A gear outside a food machine's wall drives a removable rice agitator inside. This shaft joins them. Datum: the inboard face of the inner bearing; plus is outward.

- Two bearings, bore 10, at 0 to 6 and 18.5 to 24.5, with loose spacers behind each.
- Gear from 37 to 45: bore 10 with a flat 4 from the axis, held by an M4 screw and washer in the shaft's end.
- Housing nose at −2, bore 16. A rubber V-ring for an 18 mm shaft, 4.5 wide, wipes it.
- Agitator end: a 12 mm bar with a tongue 5.6 thick, reaching from −12.5 to −7.5. It slides in and out lengthwise by 5, and the shaft also carries this end's weight.
- Torque up to 7.1 N m when jammed.
- Rice, steam, washing; 3,000 a year.

The V-ring sets the largest diameter and the bearings the smallest. So the shaft steps from an 18 mm head to a 12 mm collar, which is the bearing's shoulder and passes the housing's nose, and then to 10. It is turned from 304, since the head is on the wet side.

The head has a milled pocket 6 wide, 14.6 long and 5 deep. Its ends are closed: in an open slot the agitator could slide out sideways whenever the slot stood upright. The tongue gets 0.4 of play across and goes 4.5 deep, so a shift of 5 frees it. The pocket's corners have a radius of 2, milled with a 4 mm cutter. In fully round ends, of radius 3, the tongue's corners would leave it only 0.05, and it might not go in at all. The ends keep 1.6 of wall.

At the gear the flat leaves 9 mm. Taken as a 9 mm round, 7.1 N m gives about 50 MPa in shear, which 304 bears. The shaft ends at 44.5, half a millimetre inside the gear, so the washer clamps the gear and not the shaft.

The model, in build123d:

```python
"""Agitator shaft. z points outward; the brief's datum, the inboard face of the inner bearing, lies at z = -18."""

import math
from collections import namedtuple
from build123d import *

def tan(degrees):
    return math.tan(math.radians(degrees))


def polar(centre, distance, degrees):
    return centre[0] + distance * math.cos(math.radians(degrees)), centre[1] + distance * math.sin(math.radians(degrees))


LEFT, RIGHT = -1, 1
BAY = 133  # half the width between the inner walls
RACK_MODULE, PINION_TEETH, PINION_X, PINION_FACE, PINION_HUB = 1.5, 18, 59, 26, (20, 7)
TRACK_ROLLER_LENGTH = 28
PLATE = 2.5
WALL_OUT = BAY + PLATE
TIE_D, TIE_SPIGOT, YOKE_D, YOKE_SPIGOT, YOKE_BORE = 12, 8, 25, 14, 15.5  # the bore clears the thickness screw until the bar stops on the walls
CLEAR = {3: 3.4, 4: 4.5, 5: 5.5, 6: 6.6}
SUNK_D = {3: 7, 4: 9}  # countersinks for ISO 10642
ROLLER_HALF = 100
GEAR_FACE = 8
SHAFT_D, SHAFT_FLAT, COLLAR_D = 10, 4, 12
CROSS_PIN_D = 4
CROSS_PIN_IN = 3.2
BEARING, SMALL_BEARING = (10, 22, 6, 13.8), (8, 19, 6, 11.5)  # 6900 and 698: bore, outside, width, inner ring
HOUSING_D, HOUSING_NOSE, FLANGE_D, FLANGE, SPIGOT, HOUSING_PCD = 28, -20, 46, 5, 6, 38
SEAT, SPACER, SPACER_D, GEAR_PLANE, STUB_PLANE, RING_GROOVE = -18, 12.5, 13.5, 19, 12, (23, 1.1)  # pulleys and crank sit at STUB_PLANE
ROLLER_END, DRIVE_NOSE, SUPPORT_NOSE = ROLLER_HALF - WALL_OUT, 7.5, 5.5
CENTRE_D, CENTRE_LAND, CENTRE_COLLAR, CENTRE_TAIL = 8, 1.5, (14, 2), 6
PLUNGER_D, PLUNGER_BACK, PLUNGER_SET, PLUNGER_PUSH, SUPPORT_FLOOR, SUPPORT_END = 16, -13, 1.5, 13.5, 13, 15  # a roller holds it PLUNGER_SET off its stop
SPRING_D = 13
SEAL_CORD, SEAL_GROOVE, SEAL_SQUEEZE, SEAL_AT = 1.5, 2, 0.25, -17  # O-rings that wipe plungers and push rods
LEAD_IN = (2, 20)
ARM = 8
ARM_GAP = 0.5
PIVOT_D = 14
PIVOT_END_PLAY = 0.7
ARM_PLANE = ARM_GAP + FLANGE
PIVOT_SHOULDER = ARM_PLANE + ARM + PIVOT_END_PLAY / 2
POST_FOOT_D, IDLER_LIP = 20, (19, 1)
POST_RELIEF = 2.5  # a counterbore in the post's foot clears the countersunk screw's head and run-out, so that it clamps the wall
IDLER_SEAT = GEAR_PLANE + IDLER_LIP[1]
POST_LENGTH = IDLER_SEAT + BEARING[2] - 0.3
CAP_D, CAP_HEIGHT, CAP_PCD = 40, 8.5, 30
JOINT_HEAD_D, JOINT_HEAD, JOINT_POCKET = 18, (105.5, 115), (14.6, 6, 5, 2)  # the pocket's corners clear those of the tongue
SCREW_D = 10
SCREW_Z = (113, 207)
COUPLING_HUB = 7
COUPLING_Z = 178
STUB_D = 6
ROD_X = 116
ROD_D = 10
ROD_Y = (74, 245)
CROSSHEAD_Y = 237
THROW = 10
CRANK_D = 36
CRANK_FACE = 10
CUTTER_MOTOR_X = 43
CRANK_PIN_D = 10
CRANK_PIN_FOOT_D = 16
CRANK_PIN_BORE = 5.1
EYE_LENGTH = 15
PIN_PLAY = 0.5
LINK_D = 20
STAND_X = (106, 109.5)
BLADE_PINS = {88: 5, 100: 4}
ADD = Mode.ADD
CUT = Mode.SUBTRACT
BASED = (Align.CENTER, Align.CENTER, Align.MIN)
Hole = namedtuple("Hole", "at along d depth kind")  # kind: "tap", "ream", "drill", "sunk" or "seat" (a step in a hole); at is the mouth


def level(z):
    return Plane.XY.offset(z)


def outline(points, radius=0):
    """A closed outline. A point (u, v, r) has a corner radius of its own."""
    area = sum(a[0] * b[1] - a[1] * b[0] for a, b in zip(points, [*points[1:], points[0]]))
    points = points if area > 0 else points[::-1]
    with BuildSketch() as sketch:
        Polygon(*[p[:2] for p in points], align=None)
        for p in points:
            if r := p[2] if len(p) > 2 else radius:
                fillet(sketch.vertices().sort_by_distance((p[0], p[1], 0))[0], r)
    return sketch.sketch.face()


def oblong(u0, u1, v0, v1, radius=0):
    return outline([(u0, v0), (u1, v0), (u1, v1), (u0, v1)], radius)


def prism(plane, shape, depth, mode=ADD):
    return extrude(plane * shape, depth, dir=plane.z_dir, mode=mode)


def pegs(plane, spots, d, depth, mode=ADD, draft=0):
    """Round bosses or holes, from the plane along its normal; d is at the far end."""
    with Locations(plane), Locations(*spots):
        if draft:
            Cone(d / 2 + depth * tan(draft), d / 2, depth, align=BASED, mode=mode)
        else:
            Cylinder(d / 2, depth, align=BASED, mode=mode)


def machine(holes):
    for hole in holes:
        mouth = Plane(hole.at, z_dir=hole.along)
        pegs(mouth, [(0, 0)], hole.d, hole.depth, CUT)
        if hole.kind == "sunk":
            point(mouth, SUNK_D[int(hole.d)], 90)


def point(plane, d, angle):
    """The cone that a drill's point leaves."""
    with Locations(plane):
        Cone(d / 2, 0, d / 2 / tan(angle / 2), align=BASED, mode=CUT)


def spin(profile, mode=ADD):
    """Revolves a half section of (radius, z) points about z."""
    revolve(Plane.XZ * outline(profile), Axis.Z, mode=mode)


def key_flat(d, flat, start):
    prism(level(start), oblong(flat, d, -d, d), 3 * d, CUT)


def pair(centre, pcd, degrees=0):
    return [polar(centre, pcd / 2, degrees + turn) for turn in (0, 180)]


EYE_FACE = LINK_D / 2


def stepped(steps, start, edge=0.4):
    """Half section of a solid shaft from (diameter, end) steps along z, with both ends chamfered."""
    points, z = [], start
    for d, end in steps:
        points += [(d / 2, z), (d / 2, end)]
        z = end
    (r0, _), (r1, _) = points[0], points[-1]
    return [(0, start), (r0 - edge, start), (r0, start + edge), *points[1:-1], (r1, z - edge), (r1 - edge, z), (0, z)]


def led_in(d, start, end):
    """Half section of a rod that is pushed through an O-ring: each end has a cone, as ISO 3601-2 asks."""
    length, angle = LEAD_IN
    r, tip = d / 2, d / 2 - length * tan(angle)
    return [(0, start), (tip, start), (r, start + length), (r, end - length), (tip, end), (0, end)]


def bushed(steps, start, bore, edge=0.3):
    """Like stepped, but with a through bore, whose mouths are chamfered too."""
    outer, r = stepped(steps, start, edge)[1:-1], bore / 2
    return [*outer, (r + edge, outer[-1][1]), (r, outer[-1][1] - edge), (r, start + edge), (r + edge, start)]


def end_tap(z, way, d, depth=None):
    return Hole((0, 0, z), (0, 0, way), d, depth or 3 * d, "tap")


def cross_hole(z, over, d, kind="ream"):
    return Hole((over / 2, 0, z), (-1, 0, 0), d, over, kind)


ROD_HOLES = BLADE_PINS | {CROSSHEAD_Y: 6}
FIT = 0.04  # comes off a shaft that slides in a reamed hole
SEAT_R, CAP_SEAT_R = ((bearing[1] - 0.01) / 2 for bearing in (BEARING, SMALL_BEARING))  # M7 seats
SHAFT_END, HOUSING_END = GEAR_PLANE + GEAR_FACE - 0.5, FLANGE + SPIGOT
RING_AT = SEAT + 2 * BEARING[2] + SPACER
FLANGE_TAPS = [Hole((*p, FLANGE), (0, 0, -1), 4, FLANGE, "tap") for p in pair((0, 0), HOUSING_PCD)]
HOUSING_SKIN = [(HOUSING_D / 2 - 0.5, HOUSING_NOSE), (HOUSING_D / 2, HOUSING_NOSE + 0.5), (HOUSING_D / 2, 0), (FLANGE_D / 2, 0), (FLANGE_D / 2, FLANGE),
                (HOUSING_D / 2, FLANGE), (HOUSING_D / 2, HOUSING_END - 0.5), (HOUSING_D / 2 - 0.5, HOUSING_END)]
CLIP_AT, CLIP_GROOVE = SUPPORT_END + PLUNGER_SET, (5, 0.75)  # groove for DIN 6799
PLUNGER_FRONT, PLUNGER_END, CENTRE_NECK = ROLLER_END + CENTRE_COLLAR[1], SUPPORT_FLOOR - PLUNGER_PUSH, ROLLER_END - SUPPORT_NOSE + 0.8 + CENTRE_LAND
SEAL_R = PLUNGER_D / 2 + SEAL_CORD - SEAL_SQUEEZE
PULLEY_PLANE, PULLEY_LENGTH = STUB_PLANE, 13
CRANK_X, CONROD_X = CUTTER_MOTOR_X - STUB_PLANE - CRANK_FACE, EYE_FACE + PIN_PLAY
CRANK_PIN_FOOT, CRANK_PIN_LENGTH = CRANK_X - CONROD_X - GEAR_FACE - PIN_PLAY, CRANK_X - EYE_FACE + EYE_LENGTH + PIN_PLAY
TIE_END, PIVOT_ENDS = WALL_OUT - 0.3, (-WALL_OUT - POST_LENGTH, WALL_OUT + IDLER_SEAT - 0.3)
PINION_SHAFT_END = WALL_OUT + PULLEY_PLANE + PULLEY_LENGTH - 0.5
PINION_PINS = [side * (PINION_X - PINION_FACE / 2 - PINION_HUB[1] / 2) for side in (LEFT, RIGHT)]
YOKE_HALF = WALL_OUT + ARM_PLANE
YOKE_END = YOKE_HALF + ARM - 0.3
SCREW_FOOT, SCREW_THREAD, SCREW_TOP = SCREW_Z[0] - SMALL_BEARING[2], (120, COUPLING_Z - 1), COUPLING_Z + COUPLING_HUB
SCREW_RELIEF = 7.7
PIN_RELIEF = (3.8, 1.6)
SCREW_JOURNAL = SMALL_BEARING[0] + 0.01  # m5
STAND_PIN_TIP, STAND_PIN_END = STAND_X[0] - 2 - WALL_OUT, 7
TURNED = {
    "drive housing": ([*HOUSING_SKIN, (SEAT_R + 0.5, HOUSING_END), (SEAT_R, HOUSING_END - 0.5), (SEAT_R, RING_AT + RING_GROOVE[1]),
                       (RING_GROOVE[0] / 2, RING_AT + RING_GROOVE[1]),
                       (RING_GROOVE[0] / 2, RING_AT), (SEAT_R, RING_AT), (SEAT_R, SEAT), (8, SEAT), (8, HOUSING_NOSE)], FLANGE_TAPS),
    "support housing": ([*HOUSING_SKIN, (10, HOUSING_END), (10, SUPPORT_END), (CLEAR[6] / 2, SUPPORT_END), (CLEAR[6] / 2, SUPPORT_FLOOR),
                         (PLUNGER_D / 2, SUPPORT_FLOOR), (PLUNGER_D / 2, SEAL_AT + SEAL_GROOVE / 2), (SEAL_R, SEAL_AT + SEAL_GROOVE / 2),
                         (SEAL_R, SEAL_AT - SEAL_GROOVE / 2), (PLUNGER_D / 2, SEAL_AT - SEAL_GROOVE / 2),
                         (PLUNGER_D / 2, HOUSING_NOSE + 0.5), (PLUNGER_D / 2 + 0.5, HOUSING_NOSE)], FLANGE_TAPS),
    "roller shaft": (stepped([(SHAFT_D - FIT, ROLLER_END), (COLLAR_D, SEAT), (SHAFT_D, SHAFT_END)], ROLLER_END - DRIVE_NOSE, 0.6),
                     [end_tap(SHAFT_END, -1, 4), cross_hole(ROLLER_END - CROSS_PIN_IN, SHAFT_D, CROSS_PIN_D)]),
    "agitator shaft": (stepped([(JOINT_HEAD_D, JOINT_HEAD[1] - WALL_OUT), (COLLAR_D, SEAT), (SHAFT_D, SHAFT_END)], JOINT_HEAD[0] - WALL_OUT, 0.6),
                       [end_tap(SHAFT_END, -1, 4)]),
    "plunger": ([*stepped([(PLUNGER_D - 0.1, PLUNGER_END)], PLUNGER_FRONT)[1:-1], (SPRING_D / 2 + 0.25, PLUNGER_END), (SPRING_D / 2 + 0.25, PLUNGER_BACK),
                 (CENTRE_D / 2, PLUNGER_BACK), (CENTRE_D / 2, PLUNGER_FRONT + 0.3), (CENTRE_D / 2 + 0.3, PLUNGER_FRONT)], []),
    "centre pin": (stepped([(SHAFT_D - FIT, CENTRE_NECK), (CENTRE_D, ROLLER_END), (CENTRE_COLLAR[0], PLUNGER_FRONT), (CENTRE_D - 2 * FIT, PLUNGER_BACK),
                            (CENTRE_TAIL, CLIP_AT), (CLIP_GROOVE[0], CLIP_AT + CLIP_GROOVE[1]), (CENTRE_TAIL, CLIP_AT + 2.5)],
                           ROLLER_END - SUPPORT_NOSE, 0.8), []),
    "spacer": (bushed([(SPACER_D, SPACER)], 0, SHAFT_D + 0.1), []),
    "idler post": (stepped([(POST_FOOT_D, GEAR_PLANE - 0.5), (SPACER_D, IDLER_SEAT), (SHAFT_D, POST_LENGTH)], 0),
                   [end_tap(0, 1, 4, 12.2), Hole((0, 0, 0), (0, 0, 1), CLEAR[4], POST_RELIEF, "drill"), end_tap(POST_LENGTH, -1, 4, 11.5)]),
    "crank pin": (bushed([(CRANK_PIN_FOOT_D, CRANK_PIN_FOOT), (CRANK_PIN_D - 0.1, CRANK_PIN_LENGTH)], 0, CRANK_PIN_BORE), []),
    "pivot post": (bushed([(PIVOT_D - FIT, PIVOT_SHOULDER), (PIVOT_D + 4, GEAR_PLANE - 0.5), (SPACER_D, IDLER_SEAT)], 0, SHAFT_D + 0.1), []),
    "pivot shaft": (stepped([(SHAFT_D, -BAY), (TIE_D, BAY), (SHAFT_D, PIVOT_ENDS[1])], PIVOT_ENDS[0], 0.6),
                    [end_tap(PIVOT_ENDS[0], 1, 4), end_tap(PIVOT_ENDS[1], -1, 4)]),
    "bearing cap": ([(CAP_D / 2, 0), (CAP_D / 2, CAP_HEIGHT - 0.5), (CAP_D / 2 - 0.5, CAP_HEIGHT), (7.5, CAP_HEIGHT), (7.5, SMALL_BEARING[2] + 0.1),
                     (CAP_SEAT_R, SMALL_BEARING[2] + 0.1), (CAP_SEAT_R, 0.5), (CAP_SEAT_R + 0.5, 0)],
                    [Hole((*p, CAP_HEIGHT), (0, 0, -1), CLEAR[4], CAP_HEIGHT, "drill") for p in pair((0, 0), CAP_PCD)]),
    "cross tie": (stepped([(TIE_SPIGOT, -BAY), (TIE_D, BAY), (TIE_SPIGOT, TIE_END)], -TIE_END), [end_tap(-TIE_END, 1, 5), end_tap(TIE_END, -1, 5)]),
    "yoke bar": (stepped([(YOKE_SPIGOT - FIT, -YOKE_HALF), (YOKE_D, YOKE_HALF), (YOKE_SPIGOT - FIT, YOKE_END)], -YOKE_END, 0.3),
                 [end_tap(-YOKE_END, 1, 6, 19), end_tap(YOKE_END, -1, 6, 19), cross_hole(0, YOKE_D, YOKE_BORE, "drill")]),
    "pinion shaft": (stepped([(SMALL_BEARING[0], -WALL_OUT), (SHAFT_D - FIT, WALL_OUT), (SMALL_BEARING[0], PINION_SHAFT_END)],
                             -WALL_OUT - SMALL_BEARING[2] - 1),
                     [end_tap(PINION_SHAFT_END, -1, 4), *[cross_hole(z, SHAFT_D, 3, "drill") for z in (*PINION_PINS, 0)]]),
    "pinion": (bushed([(RACK_MODULE * (PINION_TEETH + 2), PINION_FACE), (PINION_HUB[0], PINION_FACE + PINION_HUB[1])], 0, SHAFT_D),
               [cross_hole(PINION_FACE + PINION_HUB[1] / 2, PINION_HUB[0], 3, "drill")]),
    "track roller": (bushed([(RACK_MODULE * PINION_TEETH, TRACK_ROLLER_LENGTH / 2)], -TRACK_ROLLER_LENGTH / 2, SHAFT_D, 0.8),
                     [cross_hole(0, RACK_MODULE * PINION_TEETH, 3, "drill")]),
    "thickness screw": (stepped([(SCREW_JOURNAL, SCREW_Z[0]), (SCREW_D, SCREW_Z[0] + 2), (SCREW_RELIEF, SCREW_THREAD[0]), (SCREW_D, SCREW_THREAD[1]),
                                 (STUB_D - FIT / 2, SCREW_TOP)], SCREW_FOOT), []),
    "push rod": (led_in(ROD_D - 0.1, *ROD_Y),
                 [end_tap(ROD_Y[0], 1, 4, 9.5), *[cross_hole(y, ROD_D, d) for y, d in ROD_HOLES.items()]]),
    "cross head": (stepped([(6.03, -ROD_X + ROD_D / 2), (ROD_D, ROD_X - ROD_D / 2), (6.03, ROD_X + ROD_D / 2)], -ROD_X - ROD_D / 2), []),
    "crank": (bushed([(CRANK_D, CRANK_FACE)], 0, SHAFT_D),
              [Hole((-THROW, 0, CRANK_FACE), (0, 0, -1), 5, CRANK_FACE, "tap"),
               Hole((CRANK_D / 2, 0, CRANK_FACE - 4), (-1, 0, 0), 4, CRANK_D / 2 - 3.5, "tap")]),
    "stand pin": (stepped([(5, STAND_X[1] + 0.3 - WALL_OUT), (6, -PLATE - 4), (10, -PLATE), (PIN_RELIEF[0], PIN_RELIEF[1] - PLATE), (5, STAND_PIN_END)],
                          STAND_PIN_TIP, 0.6), []),
}


def turned(name):
    profile, holes = TURNED[name]
    with BuildPart() as part:
        spin(profile)
        machine(holes)
    return part.part


length, width, depth, corner = JOINT_POCKET
with BuildPart() as shaft:
    add(turned("agitator shaft"))
    key_flat(SHAFT_D, SHAFT_FLAT, GEAR_PLANE - 1)
    prism(level(JOINT_HEAD[0] - WALL_OUT), oblong(-width / 2, width / 2, -length / 2, length / 2, corner), depth, CUT)

result = shaft.part
```
